- Keeps dust and splashes (IP54) out of a robot joint, between its housing and a plastic lid that comes off for service.
- The housing's rim is a Ø115 cylinder, Ø108 to Ø110 inside, cut by a plane tilted 22° from square. That plane is the datum.
- Closed, the lid's ceiling over the rim stands 2 mm above the plane. Seen along the cylinder's axis, the lid's outer lip is at least 114.3 mm across inside.
- Four screw posts inside the rim reach 53 mm from the axis.
- Small screws at 0.4 Nm close the plastic lid, so the closing force must be low.
- The gasket must stay with the lid when it is lifted.
- 18,000 a year.

A round rim cut at 22° is an ellipse, and in its own plane the gasket is flat. It can therefore be cut from sheet foam on a steel-rule die. A moulded seal would need a mould and press harder on the lid.

Across the tilt the ring is 114.2 mm outside and 108.2 mm inside. Along the tilt both grow by 1/cos 22°, to 123.2 and 116.7 mm. The outside stays 0.4 mm within the housing's edge and clears the lid's lip.

The foam is 3 mm thick and closes to 2 mm. A third of squeeze takes up an uneven plastic lid, yet asks little of the screws. The posts all stand inside the ring, so it needs no holes and has no joint where water could pass. It is stuck into the lid.

CAD program (build123d, mm):

```python
"""Large lid gasket."""

import math
from dataclasses import dataclass
from functools import cache
from build123d import *

UPPER_ARM_OFFSET = 138
LEAD_IN = 0.4
SEAM_SLOPE = 22
GASKET = 3
POST_LOW = 22
POST_MID = 8
BOARD_T = 1.6
GUIDE_T = 1
HUB_H = 5.5
BRAKE_SEAT = 8.3
WASHER_T = 1
STAR_T = 1
CLUTCH_GAP = 6.2
READ_GAP = 2.5
SEAL_W = 4
SEAL_LEDGE = 1
PILOT_STEP = 1
MOTOR_AIR = 1  # under the stator's end turns, and between the shaft's collar and its seal
STEADY_FLANGE = (0.75, 0.8)
HOLDER_ROOM = 3


@dataclass(frozen=True)
class Size:
    """A joint module. Origin: where its axis meets that of its side port; lid at +Z, output at -Z, port along +X."""
    name: str
    r: float  # barrel
    out: float  # to the output seam
    port: float  # to the port seam
    band: float  # width of the flat ring
    blend: tuple  # barrel to port: in the crotch, at the flanks
    rim: float  # lid seam, on the axis
    rim_h: float
    top: float  # lid top, on the axis
    shoulder: float
    post_r: float
    posts: tuple
    post_top: float
    room_r: float  # from here on the inside
    web: tuple
    boss_top: float
    sleeve: float
    screw: tuple  # gear and flange screws: size, length
    gear_r: float
    gear_seat: float
    gear_bolts: tuple  # radius, count
    hat: tuple  # flexspline flange: inner radius, thickness
    race: tuple  # crossed roller bearing: radius, width
    spline: tuple  # circular spline: pitch radius, outer radius, from, to
    out_bolts: tuple  # radius, count, grip
    bearing: tuple  # name, bore, outside, width
    preload: tuple  # the bearings' wave spring: width, thickness, free height
    seal: tuple  # bore, outside
    shaft: tuple  # diameters: bore, cam seat, collar, rotor seat, brake seat
    discs: tuple  # clutch springs: outside, bore, thickness, free height, how many nest in a pack
    clip: tuple  # DIN 471: groove, thickness, width, lug
    tube: tuple  # outside, bore
    steady: tuple  # flanged bearing at the tube's top: name, bore, outside, width
    stator: tuple  # outside, bore, stack from, to, end turns
    plate: tuple  # rear plate: from, to, flat at x, hub radius
    pin_at: tuple  # brake pin: radius, angle
    star: tuple  # spokes, hub radius, a spoke's width at the hub and at the tip, root radius
    lead_at: tuple  # motor leads: radius at the stator, at the plug, angle
    lead_d: float
    power_plug: str
    motor_plug: str
    ring_r: float
    plug_r: float
    guide_r: float
    guide_slots: tuple
    grommet: tuple  # length, holes
    torque: tuple  # rated, peak

    mouth = property(lambda s: -s.out + s.band / 2)
    plate_r = property(lambda s: s.room_r - 0.2)
    board_r = property(lambda s: s.post_r + 3.6)
    hub_z = property(lambda s: s.plate[1] + HUB_H)
    seal_z = property(lambda s: s.web[0] + SEAL_LEDGE)
    seal_top = property(lambda s: s.seal_z + SEAL_W + LEAD_IN)
    collar_z = property(lambda s: s.seal_z + SEAL_W + MOTOR_AIR)
    motor_floor = property(lambda s: s.stator[2] - s.stator[4] - MOTOR_AIR)
    star_z = property(lambda s: s.plate[1] + BRAKE_SEAT + WASHER_T)
    ring_z = property(lambda s: s.star_z + STAR_T + WASHER_T + CLUTCH_GAP)
    board_z = property(lambda s: s.plate[1] + POST_LOW)
    out_ring_z = property(lambda s: s.board_z + BOARD_T + READ_GAP)
    guide_z = property(lambda s: s.board_z + BOARD_T + POST_MID)
    steady_z = property(lambda s: s.guide_z - STEADY_FLANGE[1])
    lid_z = property(lambda s: s.guide_z + GUIDE_T + s.post_top)
    holder_top = property(lambda s: s.guide_z + GUIDE_T + HOLDER_ROOM + s.grommet[0])
    pilot_r = property(lambda s: s.spline[0] + PILOT_STEP)
    pilot_top = property(lambda s: s.spline[2] + 2)
    front_z = property(lambda s: s.pilot_top - s.bearing[3])
    o_ring_z = property(lambda s: s.front_z + s.bearing[3] / 2)
    o_ring_bore = property(lambda s: s.bearing[2] - 0.5)
    cam_flat = property(lambda s: s.bearing[1] / 2 + 0.1)
    race_z = property(lambda s: s.gear_seat - s.hat[1] - s.race[1])
    clamped = property(lambda s: s.name == "Large")
    face = property(lambda s: -s.out + (RECESS if s.clamped else -COLLAR))
    tube_z = property(lambda s: (s.face + 1, s.steady_z + s.steady[3] + 0.3))
    clutch_r = property(lambda s: s.discs[0] / 2 + 0.2)
    spacer_z = property(lambda s: (s.plate[0] + s.bearing[3], s.star_z - WASHER_T))
    step_z = property(lambda s: s.spacer_z[1] - 0.5)
    gear_angles = property(lambda s: [s.posts[0] + a for a in spaced(s.gear_bolts[1])])


LARGE = Size("Large", r=57.5, out=71, port=UPPER_ARM_OFFSET - 71, band=13, blend=(6, 30), rim=35, rim_h=6, top=68, shoulder=13,
             post_r=50, posts=(45, 135, 225, 315), post_top=12, room_r=53.3, web=(-25.5, -21.5), boss_top=-13, sleeve=3.5, screw=(4, 25),
             gear_r=53, gear_seat=-26, gear_bolts=(48.5, 12), hat=(44, 3), race=(41, 15), spline=(31.3, 42, -58, -46), out_bolts=(35.5, 16, 7),
             bearing=("6805", 25, 37, 7), preload=(3, 0.5, 2.8), seal=(30, 40), shaft=(19, 27, 32, 28, 22), discs=(34.6, 22.4, 0.5, 1.2, 3), clip=(21, 1.2, 2.8, 4.2),
             tube=(18, 15), steady=("F6703ZZ", 17, 23, 4), stator=(85, 55, -18.5, 1.5, 3.5), plate=(7, 11, 46, 36), pin_at=(28, 180), star=(3, 15, 8.5, 2.4, 10),
             lead_at=(36, 38, 90), lead_d=2, power_plug="Power plug", motor_plug="Motor plug",
             ring_r=19, plug_r=41, guide_r=32, guide_slots=(17, 22, 27), grommet=(6, 1.7), torque=(108, 150))
RECESS = 0.8
COLLAR = 3.7


def spaced(count):
    """Angles of a ring of holes that straddles the X axis."""
    return [(k + 0.5) * 360 / count for k in range(count)]


def gasket_axes(s):
    """Half axes of the gasket's outside and inside."""
    return [(r / math.cos(math.radians(SEAM_SLOPE)), r) for r in (s.r - 0.4, s.r - 3.4)]


@cache
def make_lid_gasket(s):
    with BuildPart() as part:
        with BuildSketch():
            Ellipse(*gasket_axes(s)[0])
            Ellipse(*gasket_axes(s)[1], mode=Mode.SUBTRACT)
        extrude(amount=GASKET)
    return part.part


result = make_lid_gasket(LARGE)
```
